A surgical microscope's tilting column has a slim rod on each side that keeps the arm's front end level. This part is the rod's shank, between two bearing eyes.

- Joins two round eyes, Ø35 and 21 mm long, whose bores are parallel and 780 mm apart.
- The shank's axis meets both bore axes at right angles, at the middle of the eyes' length.
- A crank plate at the upper eye and the yoke's cheek at the lower one lie 1 mm from the eye's end face, and reach over the shank's end.
- Pull: up to 620 N, if one rod carries everything. The same as a push when someone lifts the front end. When the arm runs onto its end stops, these turn the crank with up to 200 N m, which the rods hold at a lever of 71 mm: 2.8 kN more, so 3.4 kN in all, as a pull or a push.
- The eyes' bearing seats are finished after joining.
- In full view, and wiped with disinfectant daily.
- 200 a year.

The load is small, so joint and appearance decide. I take stainless 304 tube, Ø22 × 1.5. Its 97 mm² carry the 3.4 kN at 35 MPa, and over 780 mm it buckles only near 16 kN. The diameter follows the eye: 22 mm against 21 mm of length, so the weld can run round the whole tube, and must, to keep disinfectant out of it. The tube stands 0.5 mm over each end face of the eye, which leaves 0.5 mm to the crank plate and to the yoke's cheek, so the weld is dressed flush with the tube there. The hot air must get out as the weld closes, and the eyes as drawn have no vent: one of them still needs a Ø2 hole through its wall, from the tube into the bore between the bearing seats. A bare stainless surface can be polished and needs no paint that disinfectant could lift.

The tube is sawn, and each end is notched on the mill with a Ø35 cutter, square to the axis. The notches' centres are 780 mm apart, so they set the distance in the welding jig. The notches' points are cut back to 1 mm inside the tube's sides, which leaves no feather edge to burn away. The piece is then 751 mm long over its points.

The model, in FreeCAD:

```python
"""Level tube."""

import math
import FreeCAD as App
import Part
from FreeCAD import Vector

COLUMN_L = 780
ROD_TUBE = (22, 1.5)
EYE_D = 35


def notch_start(d, hub):
    """How near to a hub's axis the points of a notched tube come."""
    return math.sqrt((hub / 2) ** 2 - (d / 2 - 1) ** 2)


def notched_tube(d, wall, length, hubs):
    """A tube along x between two hubs that stand along z, at x = 0 and at x = length."""
    x0 = notch_start(d, hubs[0])
    x1 = length - notch_start(d, hubs[1])
    start, along = Vector(x0, 0, 0), Vector(1, 0, 0)
    tube = Part.makeCylinder(d / 2, x1 - x0, start, along)
    tube = tube.cut(Part.makeCylinder(d / 2 - wall, x1 - x0, start, along))
    # each hub's seam faces away from the tube, so that every notch is one face
    for x, hub, turn in zip((0, length), hubs, (180, 0)):
        cutter = Part.makeCylinder(hub / 2, 2 * d, Vector(x, 0, -d))
        cutter.rotate(Vector(x, 0, 0), Vector(0, 0, 1), turn)
        tube = tube.cut(cutter)
    return tube


result = notched_tube(*ROD_TUBE, COLUMN_L, (EYE_D, EYE_D))
Part.show(result)
```
